Two parallel steel links, 15 mm thick, tilt the head of a glass lifter and share up to about 100 kN along their length. At one end a cylinder's eye sits between them. At the other end there is nothing, and this spacer has to join them there into one stiff pair with their inner faces 32 mm apart. A 30 mm pin passes through its middle and turns in bronze bushes that are pressed into 36 mm holes in the links afterwards. The link ends are rounded to a 31 mm radius about the pin. The joint is greased and works outdoors. 150 a year.

The links pull along their own length, so the spacer only keeps them parallel and makes them move together. A short ring turned from S355 tube does that, and it welds to the links. Its length is the 32 mm gap. The bore is 38 mm, 2 mm over the bushes' holes, so the ring never overlaps them when they are bored and the bushes go in, and the pin has 4 mm of room all round. The outside is 48 mm, which gives a 5 mm wall and leaves 7 mm of flat link outside it for the fillet weld. Both ends have 1 mm chamfers inside and out.

The model, in CadQuery:

```python
"""Link spacer."""

import cadquery as cq

LEAD = 1  # lead-in chamfers
LINK_X = 16
LINK_SPACER = (48, 38, 2 * LINK_X)


def sleeve(outside, bore, length, lead=LEAD):
    return (
        cq.Workplane("XY")
        .circle(outside / 2)
        .circle(bore / 2)
        .extrude(length)
        .edges("%CIRCLE")
        .chamfer(lead)
    )


result = sleeve(*LINK_SPACER)
```
